Each mecanum wheel of a small robot car touches the floor through ten free rollers. Design the gripping surface that covers the roller's nylon core.

The core is 6.6 mm across over a length of 20 mm, between end collars of 8.2 mm. The roller's axis lies 28.5 mm from the wheel's axle, turned 45° to the wheel's plane. The wheel must roll as a circle of 34 mm radius, as nearly as ten rollers allow. The hub's drum beneath has a radius of 21.6 mm and must not be touched.

A roller may carry 6 N at any point of its length, and the drive also pushes it along its own axis, so the surface must not creep on the core. Floors are smooth, dry and indoors, and should not be marked or scratched. Each car has four wheels, and 4,000 cars are built a year. That makes 160,000 pieces a year.

A straight cylinder at 45° would stand out at its ends and make the wheel bump, so the tread must be a barrel. At the middle its radius is 34 − 28.5 = 5.5 mm. At the ends, 10 mm along the axis, a radius of 4.75 mm brings the outermost point to about 34.05 mm from the axle. One arc through 11 mm and 9.5 mm diameters holds the circle closely in between.

TPU grips a smooth floor and is soft enough not to scratch it. It is moulded directly over the finished core, which holds it without glue, an important saving at 160,000 a year. The core's collars stop it from creeping endways.

The wall is 2.2 mm at the middle and 1.45 mm at the ends. The ends stand 0.65 mm above the collars, so the tread meets the floor before the nylon does. The drum is 1.4 mm away.

The model, in build123d:

```python
"""Roller tread. The barrel's arc keeps the wheel's outline round."""

from build123d import *

ROLLER_D, ROLLER_END_D, TREAD_L = 11, 9.5, 20
CORE_D = 6.6

half = TREAD_L / 2
with BuildPart() as tread:
    with BuildSketch(Plane.XZ):
        with BuildLine():
            ThreePointArc((ROLLER_END_D / 2, -half), (ROLLER_D / 2, 0), (ROLLER_END_D / 2, half))
            Polyline((ROLLER_END_D / 2, half), (CORE_D / 2, half), (CORE_D / 2, -half), (ROLLER_END_D / 2, -half))
        make_face()
    revolve(axis=Axis.Z)

result = tread.part
```
